A bread board slides out of a kitchen unit under two of these pieces, one on each side wall, which keep its tail from rising and also hold the worktop down with 4 mm countersunk wood screws driven from below. Each wall offers a groove 8 mm high, 6 mm deep and 488 mm long; from its centre line the worktop's underside is 11.1 mm up and the board's upper face 5.4 mm down, and the board needs at least 1 mm of running room. Tracks lower in the unit reach 18 mm out from the wall and must not block the screwdriver. When someone leans on the board's corner, one piece may take the full 200 N upward; make 4,000 a year.

The piece has to reach past the tracks below it, so it is 45 mm wide. Its two screw holes lie 33 mm from the wall, 15 mm clear of the tracks and 12 mm from the inner edge. They are 400 mm apart, to hold the worktop near front and rear.

It is beech, because the board's tail rubs along it. At 15 mm high it meets the worktop above and leaves the board 1.5 mm below. The holes are 4.5 mm, countersunk to 9 mm from underneath, so the screw heads stay out of the board's way.

A tongue 5.5 mm deep and 7.8 mm high, flush with the underside, is glued in the wall's groove. If only 50 mm of it took the 200 N, the shear would be 200/(50 × 7.8) = 0.5 MPa. The worktop backs the cleat from above as well.

The model, in CadQuery:

```python
"""Worktop cleat. It holds the board's tail down, and the worktop is screwed to it from below."""

import cadquery as cq

RAIL_H, THIN_H = 25, 15
FIT = 0.2  # room for glue
JOINT = 8
TENON_T = JOINT - FIT
RUNNER_W, RUNNER_L, RUNNER_TONGUE = 18, 488, 5.5
CLEAT_W, CLEAT_X, CLEAT_PITCH = 45, 33, 400  # the holes stand clear of the tracks below, so that a driver reaches them
CLEAT_HOLE, CLEAT_SINK = 4.5, 9  # for the worktop's 4 mm countersunk screws


def make_runner(height=RAIL_H, under=RAIL_H / 2, width=RUNNER_W):
    """Origin: middle of the tongue's root."""
    rail = cq.Workplane("XZ").box(width, RUNNER_L, height, centered=False) if False else (
        cq.Workplane("XY")
        .box(width, RUNNER_L, height, centered=(False, True, False))
        .translate((-width, 0, -under))
    )
    tongue = cq.Workplane("XY").box(RUNNER_TONGUE, RUNNER_L, TENON_T, centered=(False, True, True))
    return rail.union(tongue)


cleat = (
    make_runner(THIN_H, TENON_T / 2, CLEAT_W)
    .faces("<Z")
    .workplane(origin=(-CLEAT_X, 0, 0))
    .pushPoints([(0, -CLEAT_PITCH / 2), (0, CLEAT_PITCH / 2)])
    .cskHole(CLEAT_HOLE, CLEAT_SINK, 90)
)

result = cleat
```
